Two of these, one each side, tie together the four cross plates of an ROV's frame; 60 a year, used in sea water. x runs aft from the camera dome's centre, z up from the ground.

Interfaces:
- Cross plates: M5 screws at x = 75.5, 196.5, 361 and 580.5, each at z = 50 and 140.
- Vertical tunnel: M4 screws at x = 272, z = 55 and 148.
- Trim weight: M5 screws at x = 104 and 168, z = 45.
- Shell: M4 screws from outside end in this part at (469, 139), (487, 134) and (502, 85).
- A 100 mm cross tunnel, axis x = 420, z = 73, is already in the shell when the frame is lowered over it.
- Foam overhangs from z = 168. The shell's floor is at z = 17.

Worst load: 1,300 N sideways on an eye at x = 459, z = 372, with the frame held at its first and last plates.

A flat plate does the whole job, so I laser-cut it from 5 mm 6061-T6 and hard anodise it. It is 523 mm long and 126 mm high, from z = 36 to 162, under the foam.

The cross tunnel is in place first, so its cut-out is a slot open at the bottom, 102 mm wide, with 1 mm of clearance. Above it only a neck of 38 x 5 mm remains, and this is the weak point. The sideways pull bends and twists it, and I estimate that at 4 mm it would yield from about 1,150 N, short of the 1,300 N asked. So the plate is 5 mm thick, with the added 1 mm on the side toward the shell. Even if strength grows only in step with thickness, the neck holds to 1,150 x 5/4 = about 1,440 N. The first frame must still be proof-loaded.

The thicker plate asks two things of its neighbours. The rubber spacers on the shell screws must be 1 mm shorter, 12 and 9 mm instead of 13 and 10, which I ask of their designer. The two plates together weigh 0.14 kg more in sea water than at 4 mm, and I ask the designer of the ballast to take out as much.

Four windows with 18 mm corners take out about 0.21 kg. Cross plate and weight screws pass through 6 mm holes, tunnel screws through 5 mm holes. The three shell screws get M4 threads, tapped after cutting, because no nut can be held behind the plate once the shell is on.

The part in CadQuery (millimetres):

```python
"""Frame side, drawn flat: x is the vehicle's x, y is its height z, and the thickness runs along z."""

import cadquery as cq

VERTICAL_X = 272
LATERAL_X = 420
LATERAL_Z = 73
KEEL_SCREWS = [(469, 139), (487, 134), (502, 85)]
WEIGHT_PITCH = 64
SIDE_WEIGHT = (136, 45)
SEAT_END = 54
CAMERA_FLANGE, CAMERA_LENGTH = 15, 120
POWER_FLANGE, POWER_LENGTH = 12, 183
PLATE_T = 15
MID_T = 10
RAIL_T = 5  # at 4 the neck over the cross tunnel would yield below the 1300 N on the eye
SADDLE_X = 68
FORE_X = SEAT_END + CAMERA_LENGTH + CAMERA_FLANGE
MID_X = 356
POWER_X = MID_X + MID_T
AFT_X = POWER_X + POWER_LENGTH + 2 * POWER_FLANGE
PLATE_XS, PLATE_TS = (SADDLE_X, FORE_X, MID_X, AFT_X), (PLATE_T, PLATE_T, MID_T, PLATE_T)
RAIL_Z = (36, 162)
RAIL_SCREW_ZS = (50, 140)
TUNNEL_SCREW_ZS = (55, 148)
RAIL_WINDOWS = ((136, 76, 66), (236, 42, 66), (316, 58, 66), (540, 54, 90))  # x, width, height
LATERAL_R = 50

RAIL_SCREWS = [(x + t / 2, z) for x, t in zip(PLATE_XS, PLATE_TS) for z in RAIL_SCREW_ZS]
SIDE_WEIGHT_SCREWS = [(SIDE_WEIGHT[0] + side * WEIGHT_PITCH / 2, SIDE_WEIGHT[1]) for side in (-1, 1)]

(low, high), front, back = RAIL_Z, SADDLE_X - 3, AFT_X + PLATE_T

rail = (
    cq.Workplane("XY")
    .box(back - front, high - low, RAIL_T, centered=False)
    .translate((front, low, 0))
    .edges("|Z")
    .fillet(5)
)

tunnel = (
    cq.Workplane("XY")
    .center(LATERAL_X, LATERAL_Z - 25)
    .slot2D(50 + 2 * LATERAL_R + 2, 2 * LATERAL_R + 2, 90)
    .extrude(RAIL_T)
)
rail = rail.cut(tunnel)

for x, width, height in RAIL_WINDOWS:
    window = (
        cq.Workplane("XY")
        .center(x, (low + high) / 2)
        .rect(width, height)
        .extrude(RAIL_T)
        .edges("|Z")
        .fillet(18)
    )
    rail = rail.cut(window)

result = (
    rail.faces(">Z")
    .workplane(origin=(0, 0, 0))
    .tag("top")
    .pushPoints(RAIL_SCREWS + SIDE_WEIGHT_SCREWS)
    .hole(6)
    .workplaneFromTagged("top")
    .pushPoints([(VERTICAL_X, z) for z in TUNNEL_SCREW_ZS])
    .hole(5)
    .workplaneFromTagged("top")
    .pushPoints(KEEL_SCREWS)
    .hole(4)
)
```
